- Carries the sockets, earth point and fuse board of a robot arm, and closes its rear box below and above.
- Datum: the base's vertical axis and the floor; x points backward.
- Four M4 posts on the base end at x = 116, at y = ±33, 16 and 70 high. They also carry earth current to the base.
- The outer box: inner back face at x = 118, inner width 88 with bends of radius 2. Sockets and earth stud stand out through a window in its back: 76 wide from 23.5 to 54.5 high, and 54 wide from 17 to 83.
- Foam 2 thick, stuck on the plate's top and inside the box's sides along the flare, shuts the gaps that are left there.
- Base flare in front of it: radius 98 at 2 high, 75 at 86. Do not touch its paint.
- Power socket: 20 mm thread at y = -22, 39 high. Bus socket: 12 mm thread at y = 8, 39 high. M4 earth stud at y = 14, 21 high.
- Fuse board 56 x 34, centred 67 high, on four M3 posts 48 x 21 apart, 6 in front of the plate.
- Takes the pull of two plugs. Keep below 95 high.
- 300 a year.

Everything electrical should be wired on the bench and go in as one piece, so the plate carries all of it. It is 2 mm 5052 sheet, which fills the room between posts and box, and conducts to the posts. The earth point and the faces on the posts stay free of paint.

Two folds make a U lying on its side. The back holds the sockets; the lower leg is the floor, from 2 to 4 high, and the upper one a shelf whose top is at 88. Both legs end in an arc 1.2 mm off the flare.

The plate is 84 wide: the flat that is left between the box's bends, so it lies flat against the back. Screws through box and plate into the posts clamp both, and lead the plugs' pull into the base.

Sockets get holes 0.5 over their thread, 20.5 and 12.5. Four 4.2 mm holes take press-in posts for the board. All holes are cut flat by the laser, before folding.

The part in build123d (millimetres):

```python
"""Connector plate."""

from functools import cache
from build123d import *

CLEAR = {2: 2.4, 2.5: 2.9, 3: 3.4, 4: 4.5, 5: 5.5, 8: 9}
FLARE = [(99, 0), (85, 42), (74.5, 90), (70, 140)]  # radius, height
BASE_TOP = FLARE[-1][1]
BOX_BACK, BOX_WIDTH, BOX_BOTTOM, BOX_TOP, BOX_SUNK, SHEET, BEND_R, BOX_GAP = 120, 92, 2, 100, 12, 2, 2, 1.2
PLATE_X = BOX_BACK - 2 * SHEET
BOX_POSTS = ((16, 35), (70, 50))
BOX_POST_Y = 33
POWER_SOCKET, POWER_SOCKET_D = (-22, 39), 20  # y, z
BUS_SOCKET, BUS_SOCKET_D, EARTH_STUD = (8, 39), 12, (14, 21)
PANEL_PLAY = 0.5  # of a socket in its laser-cut hole
POWER_BOARD_Z = 67
POWER_HOLES = (48, 21)
CLINCH_D = 4.2
X = (1, 0, 0)


def discs(places, diameter, z, plane=Plane.XY):
    with BuildSketch(plane.offset(z)) as pattern:
        with Locations(*places):
            Circle(diameter / 2)
    return pattern.sketch


CENTRE = [(0, 0)]


@cache
def flare_curve():
    return Edge.make_spline([Vector(*p) for p in FLARE])


def flare_radius(z):
    return flare_curve().find_intersection_points(Axis((0, z, 0), X))[0].X if 0 < z < BASE_TOP else FLARE[0 if z <= 0 else -1][0]


def box_posts():
    """y, z and the x of the spot face for each standoff of the box."""
    return [(side * BOX_POST_Y, z, PLATE_X - length) for z, length in BOX_POSTS for side in (1, -1)]


def channel(plane, back, centre, width):
    """The section of a sheet bent to a U that opens toward -x."""
    with BuildSketch(plane) as section:
        with Locations((0, centre)):
            RectangleRounded(2 * back, width, BEND_R + SHEET)
            RectangleRounded(2 * (back - SHEET), width - 2 * SHEET, BEND_R, mode=Mode.SUBTRACT)
            Rectangle(2 * back, 2 * width, align=(Align.MAX, Align.CENTER), mode=Mode.SUBTRACT)
    return section.sketch


PLATE_WIDTH, PLATE_TOP = BOX_WIDTH - 2 * (SHEET + BEND_R), BOX_TOP - BOX_SUNK


def power_holes():
    return [(a * POWER_HOLES[0] / 2, POWER_BOARD_Z + b * POWER_HOLES[1] / 2) for a in (1, -1) for b in (1, -1)]


def plate_holes():
    """Diameter and places (y, z) of the connector plate's holes."""
    return [(CLEAR[4], [*((y, z) for y, z, _ in box_posts()), EARTH_STUD]), (CLINCH_D, power_holes()), (POWER_SOCKET_D + PANEL_PLAY, [POWER_SOCKET]), (BUS_SOCKET_D + PANEL_PLAY, [BUS_SOCKET])]


def plate_arcs():
    """The radii in which the box's floor and its sunk top follow the flare."""
    return [flare_radius(z) + BOX_GAP for z in (BOX_BOTTOM, PLATE_TOP - SHEET)]


middle = (BOX_BOTTOM + PLATE_TOP) / 2
with BuildPart() as plate:
    extrude(channel(Plane.XZ, PLATE_X + SHEET, middle, PLATE_TOP - BOX_BOTTOM), PLATE_WIDTH / 2, both=True)
    for radius, z in zip(plate_arcs(), (0, middle)):
        extrude(discs(CENTRE, 2 * radius, z), middle, mode=Mode.SUBTRACT)
    for diameter, places in plate_holes():
        extrude(discs(places, diameter, PLATE_X, Plane.YZ), SHEET, mode=Mode.SUBTRACT)

result = plate.part
```
